This ring turns inside a robot joint's main bearing and carries the output. Depths are from its upper face.
- Thirty-eight rollers, 8 x 7.8 mm, lie alternately crossed at 45 degrees on a 111 mm circle, 15.6 mm down. The worst carries 1,560 N. The outer ring is one piece, 112 mm in bore, so the rollers need a way in.
- A gear sits on the upper face, centred by an 87.01 mm pilot, 3 mm long.
- On a 100 mm circle the ring receives sixteen M5 bolts from 11.25 degrees, four M4 from 22.5 and four M3 from 67.5, evenly spaced.
- A 110 mm seal runs on the outside, 1.2 to 7.2 mm down.
- During assembly an oval gear, 83.8 mm across, passes through. A flexing diaphragm lies 24 mm down.
- Make 3,000 a year; it runs in grease.

With a closed outer ring, the rollers must come through this one. A crossed roller measures (8 + 7.8)/√2 = 11.2 mm along the axis, so a 12 mm radial hole passes it, with a chamfered mouth at the bore. It lies midway between two M5 threads. A plug fills it, held by a 3 mm pin from the lower face at 46.5 mm from the axis. That leaves 2.5 mm of steel to the bore and 1.6 mm to the raceway's relief.

The ring is forged in 100Cr6, turned and drilled. Raceway and seal track are hardened, then ground with the plug in place so that the rollers meet no step.

An 85 mm bore lets the oval gear through with 0.6 mm to spare on each side. It opens to 87 mm at the top for the gear's pilot, 0.01 mm tight. The ring ends 22.8 mm down, 1.2 mm short of the diaphragm. All threads are 8 mm deep.

The part in FreeCAD (millimetres):

```python
"""Inner ring. Its upper face, from which the brief counts depths, lies at z = 39.6."""

import math
import FreeCAD as App
import Part
from FreeCAD import Vector

COVER_Z = 7  # lower end of the joint's housing
FLANGE_Z = COVER_Z + 5  # underside of the flexing diaphragm's flange
RING_Z = FLANGE_Z + 3.6  # outer ring
RING_TOP = RING_Z + 23
SPLINE_Z = RING_TOP + 1  # this ring's upper face, where the gear sits
LEAD = 0.5
PITCH = {3: 0.5, 4: 0.7, 5: 0.8}
MOUTH = 0.2  # chamfer at the mouths of holes
INNER_CIRCLE = 100
INNER_BOLTS, INNER_SCREWS = (INNER_CIRCLE, 16, 11.25), (INNER_CIRCLE, 4, 22.5)
SPLINE_SCREWS = (INNER_CIRCLE, 4, 67.5)
THREAD_DEPTH = 8
RUN_OUT = 3  # pitches drilled beyond each thread
SPLINE_PILOT_D = 87
SPLINE_PILOT_Z = SPLINE_Z - 3
ROLLER_CIRCLE = 111
ROLLER_D = 8
RACE_Z = 24
RACE_DIAGONAL = (ROLLER_D + 0.01) * math.sqrt(2)  # graded rollers take up this play and give a light preload
RACE_RELIEF_W, RACE_RELIEF = 1.2, 0.2  # wheel run-out at the bottom of each V
INNER_D = 110
INNER_BORE = 85
INNER_Z, PILOT_BORE_Z = RING_Z + 1.2, SPLINE_PILOT_Z - 1
PLUG_D = 12
PLUG_FROM = INNER_BORE / 2
PIN_D = 3
PIN_X = 46.5
PIN_HOLE_DEPTH = 17


def raceway(land_d):
    """A square V groove with its relief, upward along the land of that diameter."""
    way = 1 if land_d > ROLLER_CIRCLE else -1
    apex = ROLLER_CIRCLE + way * RACE_DIAGONAL
    mouth, half = abs(apex - land_d) / 2, RACE_RELIEF_W / 2
    lower = [(land_d, mouth), (apex - way * RACE_RELIEF_W, half), (apex + 2 * way * RACE_RELIEF, half)]
    return [(d, RACE_Z - h, 0) for d, h in lower] + [(d, RACE_Z + h, 0) for d, h in reversed(lower)]


INNER_RING = [
    (INNER_BORE, INNER_Z, LEAD), (INNER_D, INNER_Z, LEAD), *raceway(INNER_D), (INNER_D, SPLINE_Z, LEAD),
    (SPLINE_PILOT_D, SPLINE_Z, LEAD), (SPLINE_PILOT_D, PILOT_BORE_Z, 0), (INNER_BORE, PILOT_BORE_Z - 1, 0)]


def half_section(corners):
    """The face of a turned piece, with its chamfers."""
    points = [Vector(d / 2, 0, z) for d, z, _ in corners]
    outline = []
    for i, (_, _, edge) in enumerate(corners):
        point = points[i]
        if edge > 0:
            for neighbour in (points[i - 1], points[(i + 1) % len(points)]):
                outline.append(point + (neighbour - point).normalize() * edge)
        else:
            outline.append(point)
    return Part.Face(Part.makePolygon(outline + outline[:1]))


def turned(corners):
    return half_section(corners).revolve(Vector(0, 0, 0), Vector(0, 0, 1), 360)


def on_circle(pattern, z):
    circle, count, first = pattern
    angles = [math.radians(first + i * 360 / count) for i in range(count)]
    return [Vector(circle / 2 * math.cos(a), circle / 2 * math.sin(a), z) for a in angles]


def tapped(size, depth):
    """A blind tapped hole that goes down from z = 0."""
    core, drilled = size - PITCH[size], depth + RUN_OUT * PITCH[size]
    corners = [(0, 0), (size + 2 * MOUTH, 0), (size, -MOUTH), (size, -depth), (core, -depth), (core, -drilled),
               (0, -drilled - core / 2 * math.tan(math.radians(20)))]
    return turned([(d, z, 0) for d, z in corners])


holes = [(pattern, tapped(size, THREAD_DEPTH)) for pattern, size in ((INNER_BOLTS, 5), (INNER_SCREWS, 4), (SPLINE_SCREWS, 3))]
ring = turned(INNER_RING)
for pattern, hole in holes:
    for place in on_circle(pattern, SPLINE_Z):
        ring = ring.cut(hole.translated(place))

outward = Vector(1, 0, 0)
ring = ring.cut(Part.makeCylinder(PLUG_D / 2, INNER_D, Vector(0, 0, RACE_Z), outward))
ring = ring.cut(Part.makeCone(PLUG_D / 2 + 3 * LEAD, PLUG_D / 2, 3 * LEAD, Vector(PLUG_FROM - 2 * LEAD, 0, RACE_Z), outward))

pin_mouth = Vector(PIN_X, 0, INNER_Z)
ring = ring.cut(Part.makeCylinder(PIN_D / 2, PIN_HOLE_DEPTH, pin_mouth))
ring = ring.cut(Part.makeCone(PIN_D / 2 + MOUTH, PIN_D / 2, MOUTH, pin_mouth))

result = ring
Part.show(result)
```
